Two work lamps light the way of an outdoor patrol robot. Each needs a small foot on the bonnet that lets the lamp be aimed up and down and then stay put.

- Bonnet: flat there, with one M8 thread, taken from above. The thread is the datum.
- Lamp: 0.36 kg, with its mass about 40 above its pivot. Its lug is 26 wide, rounded to a radius of 8 about the pivot, with an M5 thread in each side.
- The lug must clear the head of the M8 screw (4.4 high) at every angle.

Rain, road salt and jolts of 3 g. The lamp is re-aimed in service, which would rub through a coating. 200 a year.

Aiming scrapes the faces that grip the lamp, so I choose a metal that needs no coating: 304 stainless, 2 mm, laser-cut, folded to a U and tumbled.

The ears stand 26 apart inside, the width of the lug, so two M5 screws clamp it by friction. Their holes lie 17 above the bonnet. The lug's round end then stays 9 up, and the M8 head on the 2 mm base ends at 6.4, which leaves 2.6 at every angle.

The base is 26 long, with one 9 mm hole for the M8. The ears are as wide at the root and taper to 12 at the top.

A sideways jolt of 3 g is 0.36 x 9.81 x 3 = 10.6 N, about 55 above the base. If one ear took it all, its root (26 x 2² / 6 = 17 mm³) would see 34 MPa, far below yield.

The part in CadQuery (millimetres):

```python
"""Lamp bracket."""

import cadquery as cq

SKIN = 2
SKIN_R = 2
LAMP_PIVOT = 17
LAMP_LUG = 26
CLEAR = {3: 3.4, 4: 4.5, 5: 5.5, 6: 6.6, 8: 9}

half, top = LAMP_LUG / 2, LAMP_PIVOT + 8
ear = [(-13, 0), (13, 0), (13, top - 10), (6, top), (-6, top), (-13, top - 10)]

# The space between the ears, with the inner bend radius
gap = (
    cq.Workplane("XY", origin=(0, 0, SKIN))
    .box(40, LAMP_LUG, top, centered=(True, True, False))
    .edges("|X").edges("<Z").fillet(SKIN_R)
)

base_hole = cq.Workplane("XY").circle(CLEAR[8] / 2).extrude(4, both=True)
pivot_holes = (
    cq.Workplane("XZ")
    .center(0, LAMP_PIVOT)
    .circle(CLEAR[5] / 2)
    .extrude(half + 4, both=True)
)

result = (
    cq.Workplane("XZ")
    .polyline(ear).close()
    .extrude(half + SKIN, both=True)
    .edges("|X").edges("<Z").fillet(SKIN_R + SKIN)
    .cut(gap)
    .cut(base_hole)
    .cut(pivot_holes)
)
```
